- Holds a MIG torch on the bracket of a welding robot. The torch is changed often and must come back to the same line; the clamp itself stays put.
- Datum: the robot flange's axis (x = 0) and face (z = 0).
- Bracket: a blade 25.4 mm thick, ending at x = 66, with its head between z = 139 and 178. It has 6.6 mm holes at (58, 150) and (50, 168), and 4.02 mm dowel holes at (48, 146) and (60, 172).
- Torch: a 25 mm shank, parallel to the flange axis at x = 97, free from z = 139 to 182. The body below it is 40 mm across. The neck above it bends 47°, which sets the wire tip 116 mm to the side of the shank's axis.
- Load: 100 N at the wire tip, 214 mm beyond the clamp's middle and 116 mm to the side, so up to 24 N m of bending and up to 12 N m of twist about the shank.
- Heat and spatter from the arc. 200 a year.

Two jobs must stay apart here: fixing the clamp to the bracket, and gripping the torch. So it has a fork at one end and a split bore at the other, milled from 6061-T6.

The fork's slot is 25.6 mm wide and its cheeks are 8.2 mm thick. Two M6 screws pass the front cheek and the blade into threads in the rear one. Two 4 mm dowels fix the position, so the screws only clamp.

The 25 mm bore is 40 mm long, nearly all of the free shank, which spreads the 24 N m. A 2 mm slit opens it toward the back, where an ear carries two M6 pinch screws, 21 mm from the torch's axis. The 11.9 mm of metal between bore and fork stays whole. Loosening the pinch screws frees the torch and leaves fork and dowels untouched. Tightened to 6 N m, they pull about 5 kN each and press the jaws on the shank with at least 10 kN. At a friction of 0.15 that holds 2 × 0.15 × 10 kN × 12.5 mm = 37.5 N m, against 12 N m of twist.

The round bore brings back the shank's line but not its turn, and 1° of turn moves the wire tip 2 mm. So the clamp's underside has a slot for a peg that stays on the torch. It lies at the root of the front cheek, clear of slit and pinch screws. It is 6 mm deep and points at the torch's axis, so it sets the turn and nothing else. A 4 mm peg, 25 mm from the axis, has 0.05 mm of play in the 4.05 mm slot: 0.05 / 25 = 0.002 rad, or 0.23 mm at the wire tip. At a change the torch is pushed up to its shoulder with the peg in the slot, and the pinch screws are tightened.

The peg is asked of the torch's designer, on a ring clamped round the 40 mm body. The ring is 10 mm high and 52 mm across, which passes the button box on the bracket by 1 mm when the torch is drawn out. A lug of 4 mm radius carries the peg, and the ring's screw sits on the side away from the bracket. The ring's top lies 3 mm below the torch's shoulder, and the peg ends 5 mm above it.

The ring is set once for each torch, and again whenever the neck has been off. With the welding current off, the arm holds still at a taught point beside a fixed pointer. With the ring loose and its peg in the slot, the torch is turned until the wire meets the pointer; then the pinch screws are tightened, the wire is looked at once more, and the ring is tightened last. Set by eye to 0.5 mm, each torch's wire comes back within 0.5 + 0.23 = 0.73 mm of the pointer. The pointer is asked of the table's designer: a pointed pin that stays in one of the table's reamed 16 mm holes.

The part in build123d (millimetres):

```python
"""Torch clamp. Forked over the bracket and dowelled to it. The slit opens to the back, clear of the fork: two pinch screws alone hold and free the torch. A slot in the underside takes the peg of the torch's ring, which sets the turn."""

from build123d import *

BRACKET_T = 25.4
TORCH_DOWEL = (4, 16)
TORCH_X = 97
TORCH_SHANK = 25
TORCH_CLAMP = (42, 116, 139, 179, 42)  # x from, x to, z from, z to, width
TORCH_CLAMP_SCREWS = [(58, 150), (50, 168)]
TORCH_CLAMP_DOWELS = [(48, 146), (60, 172)]  # from behind
TORCH_SLIT = 2
TORCH_EAR = (78, 30)  # behind the torch: x from, y to
TORCH_PINCH = [(21, 149), (21, 169)]
TORCH_KEY = (25, 4.05, 6, 6)  # slot for the 4 mm peg on the torch's ring: from the torch's axis, width, length, depth
CLEAR = {2: 2.4, 3: 3.4, 4: 4.5, 5: 5.5, 6: 6.6, 8: 9, 12: 13}
ADD, CUT = Mode.ADD, Mode.SUBTRACT


def oblong(x0, x1, y0, y1, r=0):
    return [(x0, y0, r), (x1, y0, r), (x1, y1, r), (x0, y1, r)]


def outline(points):
    """A face from its corners (x, y) or (x, y, radius)."""
    if sum(a[0] * b[1] - a[1] * b[0] for a, b in zip(points, points[1:] + points[:1])) < 0:
        points = points[::-1]
    face = Face(Wire.make_polygon([p[:2] for p in points]))
    for x, y, r in (p for p in points if len(p) > 2 and p[2]):
        face = face.fillet_2d(r, [face.vertices().sort_by_distance((x, y, 0))[0]])
    return face


def pad(points, z0, z1, on=Plane.XY, mode=ADD):
    """Extrudes an outline from z0 to z1 of the plane."""
    extrude(on.offset(z0).location * outline(points), z1 - z0, on.z_dir, mode=mode)


def rounds(d, z0, z1, at=((0, 0),), on=Plane.XY, mode=ADD):
    with BuildSketch(on.offset(z0)) as sketch:
        with Locations(*at):
            Circle(d / 2)
    extrude(sketch.sketch, z1 - z0, on.z_dir, mode=mode)


def holes(d, z0, z1, at=((0, 0),), on=Plane.XY):
    rounds(d, z0, z1, at, on, CUT)


def torch_clamp_outline():
    (x0, x1, _, _, w), (ear_x, ear_y) = TORCH_CLAMP, TORCH_EAR
    fork = BRACKET_T / 2 + 0.1
    return [(x0, -w / 2, 1), (x1, -w / 2, 10), (x1, ear_y, 3), (ear_x + 6, ear_y, 3), (ear_x - 3, w / 2, 7), (x0, w / 2, 1), (x0, fork), (72.6, fork, 6.5), (72.6, -fork, 6.5), (x0, -fork)]


_, x1, z0, z1, w = TORCH_CLAMP
with BuildPart() as part:
    pad(torch_clamp_outline(), z0, z1)
    holes(TORCH_SHANK, z0, z1, [(TORCH_X, 0)])
    pad(oblong(TORCH_X - TORCH_SLIT / 2, TORCH_X + TORCH_SLIT / 2, 0, TORCH_EAR[1]), z0, z1, mode=CUT)
    holes(CLEAR[6], 0, w, TORCH_CLAMP_SCREWS, Plane.XZ)
    holes(6, -w, 0, TORCH_CLAMP_SCREWS, Plane.XZ)
    holes(TORCH_DOWEL[0], -w, 0, TORCH_CLAMP_DOWELS, Plane.XZ)
    holes(CLEAR[6], TORCH_X, x1, TORCH_PINCH, Plane.YZ)
    holes(6, TORCH_X - 13, TORCH_X, TORCH_PINCH, Plane.YZ)
    r, wide, long, deep = TORCH_KEY
    toward_cheek = Plane((TORCH_X, 0, z0), x_dir=(-4, -3, 0), z_dir=(0, 0, 1))  # from the torch's axis to the root of the front cheek
    pad(oblong(r - long / 2, r + long / 2, -wide / 2, wide / 2, wide / 2 - 0.025), 0, deep, toward_cheek, CUT)

result = part.part
```
